Floor and centre tube of a milk centrifuge's bowl, at 10,000 rpm. Heights are from its underside.

- Spindle: 1:10 cone, 9.96 mm diameter at 9.5 and 7.96 mm at its top, 29.5. A 3.2 mm slot in its top takes a 3 mm bar at 27.
- Standing bearing cap below: 56 mm across up to 0, screw heads within radius 26.5 up to 4, collar of radius 9 up to 5.
- Hood: 78 mm bore; rim lands at 4, between radii 41.6 and 42.5, over a 78 x 2 O-ring. Its top is at 84, with an 18.2 mm hole flattened 8.1 mm from the axis.
- M16x1 nut on the hood.
- Distributor: 51 mm bore, standing at 16.5.
- Milk enters from a fixed 6.4 mm tube ending at 78 and must leave between 36 and 41.
- Hood lift 1.6 kN; nut tightened to 20 N m.
- 1,500 a year.

Everything in the bowl centres on this piece, so I make it as one stainless 304 investment casting, with all fits turned from the axis.

The tapered socket ends 1 mm above the spindle, so only the cone bears. A 3.05 mm cross hole at 27 takes the driving bar, which is welded in and seals the hole. A recess of 32 mm radius, 10.5 mm deep, clears the cap.

The rim is 85 mm across. Above it a 77.92 mm spigot centres the hood, and a 50.96 mm register centres the distributor.

The tube is 18 mm outside with an 11 mm bore, leaving 2.3 mm round the feed tube. Three 5 mm ports let the milk out. A flat 8 mm from the axis keys the parts above. The weakest section is the thread relief, 14.5 mm over the bore: 70 mm². The nut's roughly 6.2 kN puts 89 MPa on it.

Two 4 mm holes underneath take a pin spanner while the nut is turned.

CAD program (CadQuery, mm):

```python
"""Bowl base."""

import math
import cadquery as cq

PLAY = 0.04  # off the diameter at the spindle and the distributor, off the radius at the hood
BOWL_Z = 207
SPINDLE_TOP = 236.5
CONE_L, CONE_TAPER = 20, 1 / 10  # the bowl's weight centres it on this cone
HOOD_Z = 4
WEB_Z = 10.5
REGISTER_Z = 16.5
BOWL_FLOOR = 18
BAR_Z = 27
PORT_Z = 38.5
HOOD_TOP = 84
TUBE_TOP = 91.5
BOWL_R = 42.5
HOOD_IN = 39
REGISTER_R = 25.5
TOP_R = 37.5
TUBE_R = 9
TUBE_FLAT = 8
TUBE_BORE = 11
DISC_R = 37
STACK_Z = 9.5  # the base's cone at the discs' rim


def cone(z):
    """The radius of the spindle's cone at this height in the machine, where the bowl's underside is at BOWL_Z."""
    return 5 - PLAY / 2 - (z - SPINDLE_TOP + CONE_L) * CONE_TAPER / 2


def slope(r, z):
    """The spot at radius r on a cone that stands z high at the discs' rim."""
    return r, z + DISC_R - r


CONE_SEAT = [
    (0, BAR_Z + 4),
    (3.5, BAR_Z + 4),
    (3.5, BAR_Z + 3.5),
    (cone(BOWL_Z + BAR_Z + 3.5), BAR_Z + 3.5),
    (cone(BOWL_Z + WEB_Z + 0.4), WEB_Z + 0.4),
    (cone(BOWL_Z + WEB_Z) + 0.4, WEB_Z),
]
BOWL_RECESS = [(28.5, WEB_Z), (32, WEB_Z - 3.5), (32, 0.5), (32.5, 0)]  # over the neck cap
BOWL_RIM = [(BOWL_R - 0.5, 0), (BOWL_R, 0.5), (BOWL_R, HOOD_Z)]
BOWL_CONE = [
    (HOOD_IN - PLAY, HOOD_Z),
    (HOOD_IN - PLAY, STACK_Z - 1.1),
    (HOOD_IN - PLAY - 0.6, STACK_Z - 0.5),
    slope(TOP_R, STACK_Z),
    (DISC_R + STACK_Z - REGISTER_Z, REGISTER_Z),
    (REGISTER_R - PLAY / 2, REGISTER_Z),
    (REGISTER_R - PLAY / 2, BOWL_FLOOR - 0.3),
    (REGISTER_R - PLAY / 2 - 0.3, BOWL_FLOOR),
]
BOWL_TUBE = [
    (TUBE_R, BOWL_FLOOR),
    (TUBE_R, HOOD_TOP - 1.1),
    (TUBE_R - 0.4, HOOD_TOP - 0.7),
    (7.25, HOOD_TOP - 0.7),
    (7.25, HOOD_TOP + 1.3),
    (8, HOOD_TOP + 1.3),
    (8, TUBE_TOP - 0.7),
    (7.3, TUBE_TOP),
    (TUBE_BORE / 2, TUBE_TOP),
]  # M16x1
ROUNDED = [(28.5, WEB_Z), (32, WEB_Z - 3.5), (TUBE_R, BOWL_FLOOR)]  # radius and height of the filleted edges
SPANNER_HOLES = [(0, 36), (0, -36)]  # a pin spanner holds the base while the nut is turned
PORTS = (60, 180, 300)

base = (
    cq.Workplane("XZ")
    .polyline([*CONE_SEAT, *BOWL_RECESS, *BOWL_RIM, *BOWL_CONE, *BOWL_TUBE, (TUBE_BORE / 2, PORT_Z - 3), (0, PORT_Z - 5)])
    .close()
    .revolve(360, (0, 0), (0, 1))
    .edges("%CIRCLE")
    .filter(lambda e: any(abs(e.radius() - r) < 1e-3 and abs(e.Center().z - z) < 1e-3 for r, z in ROUNDED))
    .fillet(2)
)

flat = cq.Workplane(origin=(TUBE_FLAT, 0, PORT_Z + 2)).box(
    2, 2 * TUBE_R, HOOD_TOP - PORT_Z - 2, centered=(False, True, False)
)
base = base.cut(flat)

cross_hole = cq.Workplane("YZ", origin=(-10, 0, BAR_Z)).circle(3.05 / 2).extrude(20)
base = base.cut(cross_hole)

port = cq.Workplane("YZ", origin=(0, 0, PORT_Z)).circle(5 / 2).extrude(10)
for a in PORTS:
    base = base.cut(port.rotate((0, 0, 0), (0, 0, 1), a))

# round hole with a drill's point
spanner_hole = (
    cq.Workplane("XZ")
    .polyline([(0, 0), (2, 0), (2, 3.5), (0, 3.5 + 2 / math.tan(math.radians(70)))])
    .close()
    .revolve(360, (0, 0), (0, 1))
)
for x, y in SPANNER_HOLES:
    base = base.cut(spanner_hole.translate((x, y, 0)))

result = base
```
